- Job: the fixed brake drum round a small rubber rotor that limits the speed of a toy's motor.
- Datum: the spark shaft's axis and the outer face of the motor's steel cover, 0.5 mm thick.
- Rotor: 16.2 mm across at rest, from 1.2 to 5.8 mm outside the cover. Its shoes must move out 0.4 mm before they touch.
- The shaft comes through the cover with a diameter of 1.5 mm.
- The cover is solid in a level strip, from 3.9 mm below the axis to 5.1 mm above it. It may be pierced there, and there is 1 mm of room behind it.
- Room: a moving leg passes 7.5 mm outside the cover; the chest is 12 mm ahead of the axis. On the cover's outer face, a folded lug 0.5 mm high begins 9.5 mm ahead of the axis, and a rivet head 0.4 mm high comes within 9.9 mm of it.
- Brake torque 0.5 N mm at up to 2,200 rpm, for 25 s at a time.
- Quantity: 100,000 a year.

Rubber rubs here at up to 2 m/s, but the heat is only 0.0005 N m × 230 rad/s = 0.12 W, so a plastic drum will do. I choose acetal because it wears well and can be staked.

The bore is 17 mm, which gives the shoes their 0.4 mm. The wall and the floor are 0.8 mm thick, and the whole cup stands 6 mm high. It covers the rotor and stays 1.5 mm clear of the leg. At the cover its outer radius is 9.3 mm, which clears the lug by only 0.2 mm and the rivet head by 0.6 mm, so the wall can't grow outward there. The bore opens by 0.05 mm in radius toward the rim, so that the core comes out. A 2.6 mm hole in the floor clears the shaft.

Two 2 mm pegs stand on the floor, 4.3 mm to each side of the axis, so both fall in the solid strip of the cover. They pass through it and are staked into heads 3 mm wide and 0.5 mm high. That needs no other fastener, and two pegs also stop the drum from turning.

The part in FreeCAD (millimetres):

```python
"""Governor drum. Its floor lies on the outside of the cover, and its two pegs are staked over the inside.

The origin is on the shaft's axis, at the cover's outer face. x is level, and z points into the motor, so the cup lies below z = 0.
"""

import FreeCAD as App
import Part
from FreeCAD import Vector

SHEET = 0.5
DRUM_BORE, DRUM_WALL, DRUM_DEEP, DRUM_FLOOR, DRUM_HOLE = 17, 0.8, 5.2, 0.8, 2.6
DRUM_PEG_D, DRUM_PEG_Y, DRUM_PEG_HEAD = 2, 4.3, (3, 0.5)

r, (head_d, head_high), rim = DRUM_BORE / 2, DRUM_PEG_HEAD, -DRUM_FLOOR - DRUM_DEEP
peg = DRUM_PEG_D / 2

drum = Part.makeCone(r + DRUM_WALL + 0.05, r + DRUM_WALL - 0.02, -rim, Vector(0, 0, rim))
drum = drum.cut(Part.makeCone(r + 0.05, r, DRUM_DEEP, Vector(0, 0, rim)))
drum = drum.cut(Part.makeCylinder(DRUM_HOLE / 2, DRUM_FLOOR + 2, Vector(0, 0, -DRUM_FLOOR - 1)))

pegs = []
for x in (-DRUM_PEG_Y, DRUM_PEG_Y):
    pegs.append(Part.makeCylinder(peg, SHEET, Vector(x, 0, 0)))
    pegs.append(Part.makeCylinder(head_d / 2, head_high, Vector(x, 0, SHEET)))
drum = drum.multiFuse(pegs).removeSplitter()

result = drum
Part.show(result)
```
